Could you draw a plate that ties two frame bars where one ends against the side of another, in a T? Both are 25 mm square with flush side faces, and each has an M5 slot along the middle of that face. The plate lies flat on the faces. Take the crossing of the two centre lines as the datum; the ending bar starts 12.5 mm from it.

The bars form a rail that growers grab when they push the robot. Allow 100 N across the ending bar at the joint. The air is damp, and hands touch the plate, so there should be no sharp edges. The same plate is used in two positions, turned by 90°. A robot has four joints like this, so we need 40 a year.

The joint must stop the ending bar from sliding and from swinging. One screw in that bar and two in the through bar do both, provided that the bar's square end is pushed tight against the through bar before the screws are drawn: that end keeps the bar from turning on its single screw.

The two sit 12 mm either side of the crossing, and the third is 50 mm down the stem. With 100 N across the stem screw, the pair sees a moment of 100 × 50 = 5 N m, or 208 N each over 24 mm, plus 50 N directly: 214 N together. An M5 screw drawn to 2 kN holds about 300 N by friction, so nothing slips.

The plate is 3 mm 5052, laser-cut, tumbled to break its edges, and anodised. The head is 46 × 25 mm and the stem 25 mm wide, so both match the bars. The sides slope from head to stem and fill the inner corners, where the plate bends most. Where the stem reaches 25 mm wide, 33 mm from the crossing, the stress is 100 × 17 / (3 × 25² / 6) = 5 MPa.

The model, in CadQuery:

```python
"""Joining plate."""

import cadquery as cq

CLEAR = {2: 2.4, 2.5: 2.9, 3: 3.4, 4: 4.5, 5: 5.5}  # ISO 273 medium
P = 25
TEE_W, TEE_L, TEE_T, TEE_HOLES, TEE_STEM = 46, 75, 3, 24, 50

TEE_POINTS = [(-TEE_HOLES / 2, 0), (TEE_HOLES / 2, 0), (0, -TEE_STEM)]

NECK_Y = -P - 5  # where the flanks run into the stem

half = [(TEE_W / 2, P / 2), (TEE_W / 2, -P / 2), (P / 2, NECK_Y), (P / 2, P / 2 - TEE_L)]
plate = (
    cq.Workplane("XY")
    .polyline([(-u, v) for u, v in half] + half[::-1])
    .close()
    .extrude(TEE_T)
)
# outer corners, then the two inner corners at the neck
plate = plate.edges("|Z").filter(lambda e: abs(e.Center().y - NECK_Y) > 0.1).fillet(3)
plate = plate.edges("|Z").filter(lambda e: abs(e.Center().y - NECK_Y) < 0.1).fillet(10)
plate = (
    plate.faces(">Z")
    .workplane(origin=(0, 0, 0))
    .pushPoints(TEE_POINTS)
    .hole(CLEAR[5])
)

result = plate
```
